On a muscle-driven arm, two 5 mm ropes leave their cams side by side. If one goes slack it must stay in its groove. The same part carries one end of the link's two side covers.

Datum: the cam's pivot; x along the link, y across, z toward the ropes.
- The link's top face is at z = 15, with M5 threads at x = 245, y = ±9 mm.
- The ropes run at y = ±47. The cam rims have a radius of 75 mm and span 32 to 57 mm on each side.
- The covers' inner faces are at y = ±86. Their M4 studs point inward at x = 245, z = 48 and 113 mm.
- Between pivot and link threads a yoke slides past, reaching y = ±80 mm.
- Load: a slack rope, and hands on the covers.
- 80 a year.

Only 6 mm lies between the yoke and the covers, so whatever reaches the cam must be flat. I make the whole part from one 4 mm sheet of 5052-H32, which folds well: a U on the link, with a long arm from each leg. The arms lie against the covers and leave 2 mm to the yoke. A hand on a cover can close that gap: at x = 100, 125 mm from its leg, a bare arm of 18 x 4 mm gives way by 2 mm under about 20 N, and then rubs on the moving yoke. So each arm's inner face carries a 0.5 mm polyethylene slide tape, from x = 50 to 220. That leaves 1.5 mm, which about 15 N close, and the yoke then slides on the tape and not on the arm's coat.

At the pivot each arm turns inward as a finger, 18 mm high, which ends at y = 39 and so covers the rope at 47. It stands 1.5 mm over the cam's rim. A 5 mm rope cannot pass that gap.

The legs are 40 mm wide, with 6 mm holes that give the cover studs some play. The blank is laser cut; the fingers are bent first, then the U. Powder coat matches the covers; the tape is stuck on after it, because the oven would melt it.

The model, in build123d, shows the part without its tape:

```python
"""Rope keeper. The link's bracket at the cam's end: an arm runs from each leg to the pivot, and turns in over the rope.

The origin is on the link's top face, midway between the two M5 screws; the cam's pivot lies at x = -245, z = -15.
"""

from collections import namedtuple
from build123d import *

SIDES = (-1, 1)
ON = (Align.CENTER, Align.CENTER, Align.MIN)
EAST = (1, 0, 0)
NORTH = (0, 1, 0)
UP = (0, 0, 1)
CLEAR = {3: 3.4, 4: 4.5, 5: 5.5, 6: 6.6, 8: 9, 10: 11, 12: 13.5}


def around(at, dx, dy):
    return [(at[0] + s * dx, at[1] + s * dy) for s in SIDES]


LINK_H = 30
CAM_RIM = 75
KEEPER_GAP, KEEPER_W, KEEPER_TIP = 1.5, 18, 39  # a finger stands over each rope where it leaves its cam, and keeps a slack one in the groove
LINK_COVER_Y = 86
LINK_BRACKET_W, LINK_BRACKET_H, LINK_BRACKET_AT, LINK_STUDS = 40, 121, 245, (48, 113)
STUD_HOLE = 6
COVER_BRACKET_T, COVER_BRACKET_CORNER = 4, 4
CoverBracket = namedtuple("CoverBracket", "half height width screws studs")
LINK_BRACKET = CoverBracket(LINK_COVER_Y, LINK_BRACKET_H - LINK_H / 2, LINK_BRACKET_W, 9, [v - LINK_H / 2 for v in LINK_STUDS])
KEEPER_Z = CAM_RIM + KEEPER_GAP - LINK_H / 2


def at(origin, z_dir=UP, x_dir=None):
    """A place whose z points that way."""
    return Plane(origin, x_dir or (NORTH if abs(z_dir[0]) > 0.5 else EAST), z_dir).location if x_dir or sum(map(abs, z_dir)) == 1 else Plane(origin, z_dir=z_dir).location


def strip(points, t, plane=Plane.XZ):
    """The section of a bent sheet along its middle line, with an inside radius of 1.5 thicknesses."""
    with BuildSketch(plane) as section:
        with BuildLine():
            FilletPolyline(*points, radius=2 * t)
        trace(line_width=t)
    return section.sketch


def cover_bracket(half, height, width, screws, studs):
    y = half - COVER_BRACKET_T / 2
    with BuildPart() as bracket:
        extrude(strip([(-y, height), (-y, COVER_BRACKET_T / 2), (y, COVER_BRACKET_T / 2), (y, height)], COVER_BRACKET_T, Plane.YZ), amount=width / 2, both=True)
        fillet(bracket.edges().filter_by(Axis.Y).group_by(Axis.Z)[-1], COVER_BRACKET_CORNER)
        with Locations(*around((0, 0), 0, screws)):
            Cylinder(CLEAR[5] / 2, COVER_BRACKET_T, align=ON, mode=Mode.SUBTRACT)
        with Locations(*[at((0, 0, z), NORTH) for z in studs]):
            Cylinder(STUD_HOLE / 2, 2 * half, mode=Mode.SUBTRACT)
    return bracket.part


y = LINK_COVER_Y - COVER_BRACKET_T / 2
with BuildPart() as keeper:
    add(cover_bracket(*LINK_BRACKET))
    for s in SIDES:  # after coating, each arm's inner face takes a slide tape 0.5 thick, from x = -195 to -25
        arm = [(-LINK_BRACKET_W / 2, s * y), (-LINK_BRACKET_AT, s * y), (-LINK_BRACKET_AT, s * KEEPER_TIP)]
        extrude(strip(arm, COVER_BRACKET_T, Plane.XY.offset(KEEPER_Z)), amount=KEEPER_W, dir=UP)

result = keeper.part
```
